Six transistors under a robot joint's drive board give off about 3 W, and this piece leads it into the aluminium motor shield below while holding up that side of the board.

The board lies 12 mm above the shield. The transistors are 1 mm high and stand in a straight row, 20.7 mm from the motor's axis at 5.9 mm pitch; a 1 mm thermal pad, squeezed to 0.8, goes under them. Two M2.5 screws pass through the board into the shield, 27.6 mm out from the axis and 12.9 mm to each side. Nearby, a brake star of 22.2 mm radius spins up to 2.7 mm above the shield, and an encoder ring of 18 mm radius up to 10.5. The motor's leads rise through a slot 17.9 wide and 2.5 deep, centred 26.7 mm out. In the smaller of the two joint sizes that use it, the cap leaves a radius of 35.5 mm, posts stand 32 mm out at 45° to each side, and a screw head sits 32.7 mm out, behind the slot. Quantity: 1,500 a year.

The section is the same all along the transistor row, so a 6063-T6 extrusion gives the shape; it is sawn to 35 mm, notched and drilled.

The profile is a 12 mm high post with a nose. The nose reaches in to 18.7 mm from the axis, 0.7 clear of the encoder ring, and its underside is 3.8 mm up, 1.1 above the spinning star. The foot starts at 22.8 mm, 0.6 outside the star's points. The land for the pad lies at 10.2 mm, which squeezes it to 0.8.

A 19.9 mm wide notch clears the motor's leads and leaves a 2 mm wall between two feet, each with a Ø2.9 screw hole. About 140 mm² of metal still reaches the shield, so 3 W over 10 mm of height costs 3 × 0.01 / (200 × 0.00014), or about 1 K. The pad adds roughly 2 K.

CAD program (CadQuery, mm):

```python
"""Heat bridge."""

import math
import cadquery as cq

TRANSISTOR_HIGH = 1
BRIDGE_LENGTH, BRIDGE_NOSE, BRIDGE_FOOT, BRIDGE_BACK = 35, 18.7, 22.8, 30.3
BRIDGE_RELIEF = 3.8  # the star passes under the nose
PAD_THICK, PAD_SQUEEZE = 1, 0.2
CLEAR = {2: 2.4, 2.5: 2.9, 3: 3.4, 4: 4.5, 5: 5.5, 6: 6.6}


class Large:
    """What joints share behind the motor: shafts, bearings, brake, encoder rings and drive board."""

    screw = 2.5  # shield, standoffs, board and cap
    standoff = 12  # shield to drive board
    standoff_radius = 30.5
    standoff_turn = 25  # to each side of the y axis
    motor_plugs = 2  # side by side, three twin leads to each
    lead_notch = 25  # where their notch in the board begins
    lead_pitch = 2.8
    lead = 1.4

    lead_slot = math.ceil(2 * (lead + 1)) / 2
    lead_row = 3 * motor_plugs * lead_pitch - lead
    lead_room = lead_row + lead_slot + 1


def polar(radius, degrees):
    return radius * math.cos(math.radians(degrees)), radius * math.sin(math.radians(degrees))


def standoffs(kit):
    """Where the drive board is screwed down; the last two flank the motor's leads."""
    return [polar(kit.standoff_radius, a + side * kit.standoff_turn) for a in (90, 270) for side in (-1, 1)]


def bridge_profile():
    """The heat bridge's section, as (y, z)."""
    land, step = Large.standoff - TRANSISTOR_HIGH - PAD_THICK + PAD_SQUEEZE, Large.lead_notch
    return [(-BRIDGE_NOSE, land), (-step, land), (-step, Large.standoff), (-BRIDGE_BACK, Large.standoff), (-BRIDGE_BACK, 0), (-BRIDGE_FOOT, 0),
            (-BRIDGE_FOOT, BRIDGE_RELIEF), (-BRIDGE_NOSE, BRIDGE_RELIEF)]


def bridge_notch():
    """For the motor's leads and one of the shield's screws."""
    return (
        cq.Workplane("XY")
        .box(Large.lead_room + 1, 12, Large.standoff, centered=(True, True, False))
        .edges("|Z")
        .fillet(2.2)
        .translate((0, 0.2 - Large.lead_notch - 12 / 2, 0))
    )


def make_heat_bridge():
    """Carries one side of a large drive board, and leads the heat of its six transistors to the shield and the housing."""
    return (
        cq.Workplane("YZ")
        .polyline(bridge_profile())
        .close()
        .extrude(BRIDGE_LENGTH / 2, both=True)
        .cut(bridge_notch())
        .copyWorkplane(cq.Workplane("XY", origin=(0, 0, Large.standoff)))
        .pushPoints(standoffs(Large)[2:])
        .hole(CLEAR[Large.screw], Large.standoff + 0.3)
    )


result = make_heat_bridge()
```
